The lower rear body of a ride-on stacker closes the wheel bay and carries the rider's folding platform. Datum: x back from the fork face, y from the centreline, z from the floor.

- Front ends meet cheeks at x 270, outer faces y ±380, z 30 to 130.
- Side panels above: lower edge z 130 to x 790, then z 176 to x 806. The battery rolls out over the left side at z 140.
- The hood's rim climbs from z 180 at the sides to z 243 at y ±322. A rear cover hooks over at z 192, with M6 screws at (±270, z 168).
- A castor sweeps radius 118 about (775, 240).
- At the rear: M8 buffers (±100, z 75), M12 switch (100, z 49), Ø20 cable grommet (-190, z 84), gas-spring rod at y 80.5, z 74 to 98.
- The platform applies a 480 Nm couple at y about ±124.
- Reach no further than x 1,000. 600 a year.

One strip of 8 mm S355 wraps the whole rear, so there are no welded corners in a visible face. It is laser cut, its edges are brushed while flat, and it is bent four times at an inside radius of 12. The holes follow.

The top edge follows its neighbours. It stays at z 130 along the sides, which lets the battery out, and steps to 176 behind x 790. It climbs to about 237 on the slanted corners under the hood's rim, and drops to 190 at the rear under the cover. The bottom is level at z 30.

The rear face lies at x 945. The slanted corners keep about 16 from the castor's sweep.

The rear panel is 160 high. Half the platform's couple twists it toward each corner: 240,000 / (0.32 x 160 x 8²) = 73 MPa. Strength is ample, but the twist is about 1.2° and should be tested.

A rounded window, 29 x 52, lets the gas-spring rod rise as the platform folds.

The model, in build123d:

```python
"""Skirt."""

import math
from build123d import *

HALF_WIDTH = 380
SIDE_T = 8
EDGE_BREAK = 0.3  # on the cut edges of plates and bars that a hand meets and that are too large to tumble: they are brushed before bending and welding
SKIRT_X, SKIRT_Z, SILL_Z = 270, 30, 130
REAR = 945
SKIRT_PATH = [(SKIRT_X, -HALF_WIDTH), (815, -HALF_WIDTH), (REAR, -312), (REAR, 312), (815, HALF_WIDTH), (SKIRT_X, HALF_WIDTH)]
SKIRT_RADIUS = 12
SKIRT_STEP_X, SKIRT_STEP_Z, SKIRT_PEAK_Z, SKIRT_REAR_Z = 790, 176, 238, 190
GROMMET_D = 20
SILL_SCREW = (270, 168)
PLATFORM_BUFFER = (100, 75)
PLATFORM_STOP_Z = 49
STRUT_Y = 80.5
PLATFORM_SENSOR, PLATFORM_LEAD_Y = (974, 84), -190
X = Vector(1, 0, 0)
Z = Vector(0, 0, 1)
BOTH = (-1, 1)
UPRIGHT = (Align.CENTER, Align.CENTER, Align.MIN)


def rounded_path(points, radii, closed):
    """Lines through the points, with an arc of its radius at each corner."""
    points, edges, spans = [Vector(p) for p in points], [], []
    for k, (p, r) in enumerate(zip(points, radii)):
        if not r:
            spans.append((p, None, p))
            continue
        u, v = (points[k - 1] - p).normalized(), (points[(k + 1) % len(points)] - p).normalized()
        half = math.acos(u.dot(v)) / 2
        spans.append((p + u * (r / math.tan(half)), p + (u + v).normalized() * (r / math.sin(half) - r), p + v * (r / math.tan(half))))
    for k, (start, middle, end) in enumerate(spans):
        if middle is not None:
            edges.append(Edge.make_three_point_arc(start, middle, end))
        if (closed or k + 1 < len(spans)) and (end - spans[(k + 1) % len(spans)][0]).length > 1e-6:
            edges.append(Edge.make_line(end, spans[(k + 1) % len(spans)][0]))
    return Wire(edges)


def anticlockwise(points):
    area = sum(a[0] * b[1] - a[1] * b[0] for a, b in zip(points, points[1:] + points[:1]))
    return points if area > 0 else points[::-1]


def sketch(points, z=0):
    """A face through corners (x, y) or (x, y, radius)."""
    points = anticlockwise(list(points))
    return Face(rounded_path([(*p[:2], z) for p in points], [p[2] if len(p) > 2 else 0 for p in points], True))


def rectangle(x0, x1, y0, y1, r=0):
    return [(x0, y0, r), (x1, y0, r), (x1, y1, r), (x0, y1, r)]


def beside(points, d, closed=True):
    """The corners moved d to the left, their radii kept concentric."""
    moved = []
    for k, p in enumerate(points):
        a, b, c = (Vector(q[:2]) for q in (points[k - 1], p, points[(k + 1) % len(points)]))
        u, v = (b - a).normalized(), (c - b).normalized()
        u, v = (v, v) if k == 0 and not closed else (u, u) if k == len(points) - 1 and not closed else (u, v)
        q = b + Z.cross(u + v) * (d / (1 + u.dot(v)))
        moved.append((q.X, q.Y, p[2] - math.copysign(1, u.cross(v).Z) * d if len(p) > 2 and p[2] else 0))
    return moved


def bent_section(path, t, radius):
    """Sheet of thickness t on the left of the path, bent with that inside radius."""
    turns = [Vector(b[0] - a[0], b[1] - a[1]).cross(Vector(c[0] - b[0], c[1] - b[1])).Z for a, b, c in zip(path, path[1:], path[2:])]
    face = [(*p, r) for p, r in zip(path, [0, *(radius + t * (turn > 0) for turn in turns), 0])]
    return sketch(face + beside(face, t, closed=False)[::-1])


def at(point, way=Z):
    return Plane(point, z_dir=way).location


def block(x0, x1, y0, y1, z0, z1, r=0, mode=Mode.ADD):
    extrude(sketch(rectangle(*sorted((x0, x1)), *sorted((y0, y1)), r), z0), z1 - z0, dir=Z, mode=mode)


def post(d, length, *spots, way=Z, mode=Mode.ADD):
    with Locations(*(at(spot, way) for spot in spots)):
        Cylinder(d / 2, length, align=UPRIGHT, mode=mode)


def hole(d, depth, *spots, way=Z):
    post(d, depth, *spots, way=way, mode=Mode.SUBTRACT)


def break_edges(plate, size, bent=None):
    """Chamfers the cut edges on both faces of a flat plate, or of a bent one of that thickness; size 0 leaves the blank as it is cut."""
    if bent:
        skin = plate.faces().filter_by(lambda face: 2 * face.area > bent * face.outer_wire().length)
        cuts = (plate.faces().filter_by(GeomType.PLANE) - skin).edges()
        edges = [edge for edge in skin.edges() if edge in cuts]
    else:
        edges = plate.faces().filter_by(Plane.XY).edges()
    if size:
        chamfer(edges, size)


edge = EDGE_BREAK

with BuildPart() as p:
    extrude(Pos(0, 0, SKIRT_Z) * bent_section(SKIRT_PATH, SIDE_T, SKIRT_RADIUS), SKIRT_PEAK_Z - SKIRT_Z)
    block(SKIRT_X, SKIRT_STEP_X, -HALF_WIDTH, HALF_WIDTH, SILL_Z, SKIRT_PEAK_Z, mode=Mode.SUBTRACT)
    corner = Plane((*SKIRT_PATH[1], 0), x_dir=Vector(SKIRT_PATH[2]) - Vector(SKIRT_PATH[1]), z_dir=(Vector(SKIRT_PATH[2]) - Vector(SKIRT_PATH[1])).cross(Z))
    rise = extrude(corner * sketch([(-40, SKIRT_STEP_Z), (12, SKIRT_STEP_Z), (122, SKIRT_PEAK_Z - 1), (122, SKIRT_REAR_Z), (400, SKIRT_REAR_Z), (400, 300), (-40, 300)]), 300, both=True, mode=Mode.PRIVATE)
    add([rise, rise.mirror(Plane.XZ)], mode=Mode.SUBTRACT)
    break_edges(p, edge, bent=SIDE_T)
    extrude(Plane.YZ.offset(REAR) * sketch(rectangle(STRUT_Y - 16, STRUT_Y + 13, 60, 112, 8)), -SIDE_T, mode=Mode.SUBTRACT)
    hole(8, SIDE_T, *((REAR, s * PLATFORM_BUFFER[0], PLATFORM_BUFFER[1]) for s in BOTH), way=-X)
    hole(6, SIDE_T, *((REAR, s * SILL_SCREW[0], SILL_SCREW[1]) for s in BOTH), way=-X)
    hole(13, SIDE_T, (REAR, PLATFORM_BUFFER[0], PLATFORM_STOP_Z), way=-X)
    hole(GROMMET_D, SIDE_T, (REAR, PLATFORM_LEAD_Y, PLATFORM_SENSOR[1]), way=-X)

result = p.part
```
